- A section of a servo motor's housing, where the power leads come in. Datum: its front joint; the next joint is 9 mm behind.
- In front: a frame with a 56 mm bore. Behind: a plate with a 55.96 mm spigot, 3 mm long. Both joints to IP65.
- Four M3 tie screws pass through on a 63 mm circle, 31.5° from the flats' middles.
- The motor is 60 mm square. Its M5 mounting screws, heads 8.5 mm wide on a 70 mm circle at the corners, are reached with a key from behind.
- Power socket on one side: base 39 x 8.2 mm, seated 29.6 mm from the axis and centred 4.2 mm behind the datum. Its collar is 3.2 x 19.8 mm, and two M2 screws sit 25 mm apart.
- A potted winding, 51.7 mm across, reaches 2.4 mm into the ring.
- 50,000 a year.

The ring needs two round fits, one flat and the motor's grooved outline. A380 die casting gives the outline with 1° of draft; the fits are turned, and the socket's side is milled.

In front is a 3 mm spigot with an O-ring groove. Behind is a 56 mm mouth, 3.2 mm deep, for the next spigot. Between them the bore is 52.2 mm, which clears the potted winding by 0.25 mm.

The socket's flat is milled 29.6 mm from the axis, which removes the draft and gives the gasket a true face. The window is a slot of 3.4 x 20 mm. The two M2 holes are blind, drilled 5.2 mm deep, so no water can follow the screws inside. Grooves in the corners let the key through.

The part in build123d (millimetres):

```python
"""Terminal ring."""

import math
from build123d import *

SIDE = 60
PLATE_T = 6
SEAM = 0.4  # the chamfer that marks each joint of the housings
GROOVE, GROOVE_R, EDGE_R = 10, 5, 1.5  # corner grooves, for the mounting screws' key
RING_AT = 60.5
MIDDLE_AT = 69.5
RING_L = MIDDLE_AT - RING_AT
TIE_PCD, TIE_ANGLE, TIE_HOLE = 63, 31.5, 3.4
DRAFT = 1
LEAD_IN = 0.3
SLIP = 0.04
BORE = 56
SPIGOT_L, SPIGOT_WALL = 3, 1.9
GLAND_AT = 0.8
GLAND_W = 1.3
GLAND_DEPTH = 0.8
MOUTH_L = 3.2
POWER_AT, POWER_SEAT_X = 64.7, 29.6
POWER_WINDOW, POWER_SCREW_PITCH, POWER_THREAD_L, POWER_DRILL_L = (3.4, 20), 25, 4.4, 5.2
TAP_DRILL = {2: 1.6, 2.5: 2.05, 3: 2.5, 5: 4.2}
LOW = (Align.CENTER, Align.CENTER, Align.MIN)


def polar(r, angle):
    return r * math.cos(math.radians(angle)), r * math.sin(math.radians(angle))


def circle_of(pcd, count, start=0):
    return [polar(pcd / 2, start + k * 360 / count) for k in range(count)]


def slope(length, angle):
    return length * math.tan(math.radians(angle))


def outline(points, plane=Plane.XY):
    """A closed outline through (u, v) or (u, v, corner radius)."""
    with BuildSketch(plane) as sketch:
        with BuildLine():
            Polyline(*[p[:2] for p in points], close=True)
        make_face()
        for u, v, radius in [p for p in points if len(p) > 2]:
            fillet(sketch.vertices().sort_by_distance((u, v, 0))[0], radius)
    return sketch.sketch


def half_section(points):
    """The half section (r, z) of a round feature."""
    return outline(points, Plane.XZ)


def drafted(sketch, z0, z1, draft):
    """The sketch drawn from z0 to z1, narrowing on its way."""
    with BuildPart() as prism:
        extrude(sketch, amount=abs(z1 - z0), taper=draft)
        if z1 < z0:
            mirror(about=Plane.XY, mode=Mode.REPLACE)
    return prism.part.moved(Location((0, 0, z0)))


def blind_hole(d, depth, thread=None, thread_depth=0):
    """A drilled hole from z = 0 toward -z, with its point; its thread at the major diameter."""
    mouth = [(thread / 2, 0), (thread / 2, -thread_depth), (d / 2, -thread_depth)] if thread else [(d / 2, 0)]
    with BuildPart() as hole:
        revolve(half_section([(0, 0), *mouth, (d / 2, -depth), (0, -depth - slope(d / 2, 20))]), Axis.Z)
    return hole.part


def tapped_hole(thread, thread_depth, depth):
    return blind_hole(TAP_DRILL[thread], depth, thread, thread_depth)


def body_outline():
    """The section of all housings: a square with a groove in each corner."""
    with BuildSketch() as sketch:
        Rectangle(SIDE, SIDE)
        with GridLocations(SIDE, SIDE, 2, 2):
            RectangleRounded(2 * GROOVE, 2 * GROOVE, GROOVE_R, mode=Mode.SUBTRACT)
        fillet([v for v in sketch.vertices() if max(abs(v.X), abs(v.Y)) > SIDE / 2 - 0.01], EDGE_R)
    return sketch.sketch


def cast_body(length, draft, over=0):
    """A cast housing's outside, with the seam's chamfer on its rear edge; `over` is the stock on both faces."""
    with BuildPart() as body:
        add(drafted(body_outline(), -over, length + over, draft))
        chamfer(body.edges().group_by(Axis.Z)[-1], SEAM + over)
    return body.part


def spigot(bore, root, way, play=SLIP):
    """A spigot's outside from root to tip, with its O-ring groove and lead-in."""
    r, floor = (bore - play) / 2, bore / 2 - GLAND_DEPTH
    steps = [(r, 0), (r, GLAND_AT), (floor, GLAND_AT), (floor, GLAND_AT + GLAND_W), (r, GLAND_AT + GLAND_W), (r, SPIGOT_L - LEAD_IN), (r - LEAD_IN, SPIGOT_L)]
    return [(a, root + way * b) for a, b in steps]


def spigot_section(bore, root, way, play=SLIP):
    return half_section([(0, root), *spigot(bore, root, way, play), (0, root + way * SPIGOT_L)])


def mouth(bore, face, way, depth):
    """A bore's side from its chamfered mouth inward."""
    return [(bore / 2 + LEAD_IN, face), (bore / 2, face + way * LEAD_IN), (bore / 2, face + way * depth)]


def side_plane(x, y, z):
    """A flat's plane: u along the motor, v up, normal outward."""
    return Plane((x, y, z), x_dir=(0, 0, -math.copysign(1, x)), z_dir=(math.copysign(1, x), 0, 0))


TIES = circle_of(TIE_PCD, 4, TIE_ANGLE)
SPIGOT_IR = BORE / 2 - SPIGOT_WALL

floor, across = RING_L - MOUTH_L, POWER_AT - RING_AT
with BuildPart() as ring:
    add(cast_body(RING_L, DRAFT))
    revolve(spigot_section(BORE, 0, -1), Axis.Z)
    revolve(half_section([(0, -SPIGOT_L), (SPIGOT_IR, -SPIGOT_L), (SPIGOT_IR, floor), *mouth(BORE, RING_L, -1, MOUTH_L)[::-1], (0, RING_L)]), Axis.Z, mode=Mode.SUBTRACT)
    with Locations(*TIES):
        Cylinder(TIE_HOLE / 2, RING_L, align=LOW, mode=Mode.SUBTRACT)
    seat = side_plane(-POWER_SEAT_X, 0, across)
    with BuildSketch(seat):
        Rectangle(2 * RING_L, SIDE)
    extrude(amount=1, mode=Mode.SUBTRACT)
    with BuildSketch(seat):
        SlotOverall(POWER_WINDOW[1], POWER_WINDOW[0], rotation=90)
    extrude(amount=-PLATE_T, mode=Mode.SUBTRACT)
    with Locations(seat):
        with GridLocations(0, POWER_SCREW_PITCH, 1, 2):
            add(tapped_hole(2, POWER_THREAD_L, POWER_DRILL_L), mode=Mode.SUBTRACT)

result = ring.part
```
